A leaf chain turns back through 180° inside a sliding rail, and this wheel guides it round. Two per fork make 240 a year.

Measured from the wheel's axis, the chain's pins must run on a 16.6 mm radius. Its plates are 7.7 mm high and 5.2 mm wide over the outer pair. The pins are 3.58 mm in diameter and 6.8 mm long, so they stand out at both sides.

The wheel turns in a slot 8 mm wide, on a fixed 8 mm pin with a wrapped PTFE-lined bush, nominally 8 × 10 × 6 mm, that is pressed into the wheel. The drive pulls each chain run with at most 415 N. Speed reaches 290 rpm in short strokes both ways. It works in damp air, and the bush must not need grease.

The plates ride on the tread with their edges, so its diameter follows from the chain: 2 × 16.6 − 7.7 = 25.5 mm.

Two rims, each 1 mm wide, keep the chain on line. The groove between them is 5.6 mm, which gives the plates 0.2 mm a side. The pins are longer than that, so the rims have to pass beneath them. The pins' undersides run at a radius of 14.8 mm, and a 29 mm rim diameter stays 0.3 mm below.

An overall width of 7.6 mm leaves 0.2 mm each side in the slot. The 10 mm bore takes the bush, which carries 830 / (8 × 6) = 17 MPa when both runs pull fully.

I turn the wheel from tempered 420 bar, since the plate edges bear on a narrow tread. It needs only turning.

The part in CadQuery (millimetres):

```python
"""Chain sheave."""

import cadquery as cq

LEAD_IN, EDGE_BREAK = 0.5, 0.3  # the edges left square here are broken too, in turning

THROAT_W = 8
LINK_H = 7.7
LINK_T = 1.25
LINK_PLAY = 0.1
LINK_W = 4 * LINK_T + 2 * LINK_PLAY  # over the outer plates
CHAIN_R = 16.6  # pins round the sheave
SHEAVE_D, SHEAVE_RIM, SHEAVE_W, SHEAVE_TREAD = 2 * CHAIN_R - LINK_H, 29, THROAT_W - 0.4, LINK_W + 0.4  # its rims guide the plates, under the pins' ends
BUSH_D = 10

groove = (
    cq.Workplane("XY", origin=(0, 0, -SHEAVE_TREAD / 2))
    .circle((SHEAVE_RIM + 1) / 2)
    .circle(SHEAVE_D / 2)
    .extrude(SHEAVE_TREAD)
)

sheave = (
    cq.Workplane("XY")
    .cylinder(SHEAVE_W, SHEAVE_RIM / 2)
    .edges("%CIRCLE")
    .chamfer(EDGE_BREAK)
    .cut(groove)
    # A fitting bore with its lead-in.
    .faces(">Z")
    .workplane(origin=(0, 0, 0))
    .cskHole(BUSH_D, BUSH_D + 2 * LEAD_IN, 90)
)

result = sheave
```
